- Covers the sprockets and chains at one end of a powered roller deck. Sizes in mm.
- Datum: the rollers' axes for heights; for depths, the upright lip of the deck's end rail, measured toward the load.
- Eight rollers, 50.8 across, 158.75 apart, symmetric about the middle.
- Chains: up to 32.5 above the axes and 42 deep. The plain tubes start 51 deep.
- Rail lip: M6 screws at ±615 from the middle, 22.4 up, driven from the load side. The rail's top is 40.4 up.
- A sill closes the space under the rollers; its upright stands 58.5 deep.
- Deck sheet: 38 below the axes.
- No finger may reach a chain.
- Must come off with the rollers in place. Cartons and hands touch it. 200 a year.

To come off over fitted rollers, the guard has to be open below. It is a long hood of 1.52 mm DC01, laser-cut and folded: a 28 mm lip against the rail, a top flush with the rail's, a front wall and two closed ends.

The front wall stands 58 mm deep. That is past the chains and over the plain tubes, so each opening only has to clear a 50.8 mm tube and not the larger sprocket behind it.

The eight openings are arches, round above the axis and straight down to the lower edge. They leave 2.5 mm round the tube, too little for a finger. The sill shuts what is open underneath. The wall ends 2.5 mm above the deck sheet.

The two screws sit at the back of the hood. An 11 mm hole in the front wall, in line with each, lets the screw and its key through. Left open, it also lets a finger in: the nearest chain runs about 30 mm from the hole's edge, and ISO 13857 asks for 80 mm behind a round hole of this size, some 50 mm more. A snap-in plug therefore shuts each 11 mm hole, of a kind that only a tool gets out, pressed in once the screw is tight. Its head is thin and rounded, because the hole reaches 2.5 mm above the rollers' tops, where a carton can rub along the wall. The plugs come out before the screws, and must go back in each time the guard is refitted.

The part in OpenSCAD (millimetres):

```openscad
/*
Chain guard.

In the finished solid z = 0 is the rail's top, 40.4 above the rollers' axes; y = 0 is the face of the rail's lip, and the load lies toward -y.
The heights named below, such as RAIL_TOP, count from the floor under the vehicle that carries the deck.
*/

$fn = 96;
EPS = 0.01;

PANEL_T = 1.52;
COVER_R = 2;
CLEARANCE = 6.6;  // holes for M6 screws
RAIL_TOP = 400;
RAIL_LIP = 28;
RAIL_SCREW_X = 615;
RAIL_SCREW_Z = 382;
SEAM = 0.5;
CHAIN_PITCH = 12.7;
ROLLERS = 8;
ROLLER_PITCH = 12.5 * CHAIN_PITCH;
ROLLER_D = 50.8;
ROLLER_TOP = 385;
GUARD_X = 632;
GUARD_DEPTH = 58;
GUARD_FOOT = 324;
GUARD_GAP = 2.5;
PLUG_D = 11;
ROLLER_Z = ROLLER_TOP - ROLLER_D / 2;
ROLLER_X = [for (k = [0 : ROLLERS - 1]) (k - (ROLLERS - 1) / 2) * ROLLER_PITCH];
SIDES = [-1, 1];

foot = GUARD_FOOT - RAIL_TOP;
bend = PANEL_T + COVER_R + SEAM;

// Area from x0 to x1 below y = 0, with its upper corners rounded.
module rounded_top(x0, x1, r, bottom) {
    hull() {
        for (x = [x0 + r, x1 - r])
            translate([x, -r]) circle(r);
        translate([x0, bottom]) square([x1 - x0, 1]);
    }
}

// Section of a sheet folded down at x0 and x1; COVER_R is the inside radius of both bends.
module folded(x0, x1) {
    difference() {
        rounded_top(x0, x1, COVER_R + PANEL_T, foot);
        translate([0, -PANEL_T])
            rounded_top(x0 + PANEL_T, x1 - PANEL_T, COVER_R, foot - EPS);
    }
}

// Cutter through an upright wall whose rear face is at y; its outline is drawn in x and z.
module through_wall(y) {
    translate([0, y + EPS, 0])
        rotate([90, 0, 0])
            linear_extrude(PANEL_T + 2 * EPS) children();
}

module screw_holes(d) {
    for (side = SIDES)
        translate([side * RAIL_SCREW_X, RAIL_SCREW_Z - RAIL_TOP]) circle(d = d);
}

module roller_slots() {
    for (x = ROLLER_X)
        hull()
            for (drop = [0, ROLLER_D])
                translate([x, ROLLER_Z - RAIL_TOP - drop])
                    circle(ROLLER_D / 2 + GUARD_GAP);
}

module guard() {
    difference() {
        union() {
            // lip, top and front
            rotate([90, 0, 90])
                linear_extrude(2 * (GUARD_X - bend), center = true)
                    difference() {
                        folded(-GUARD_DEPTH, 0);
                        translate([-PANEL_T - EPS, foot - EPS])
                            square([PANEL_T + 2 * EPS, -RAIL_LIP - foot + EPS]);
                    }
            // top and ends
            translate([0, -bend, 0])
                rotate([90, 0, 0])
                    linear_extrude(GUARD_DEPTH - 2 * bend)
                        folded(-GUARD_X, GUARD_X);
        }
        through_wall(PANEL_T - GUARD_DEPTH) roller_slots();
        through_wall(0) screw_holes(CLEARANCE);
        through_wall(PANEL_T - GUARD_DEPTH) screw_holes(PLUG_D);  // the screws go in through these, then a snap-in plug shuts each
    }
}

guard();
```
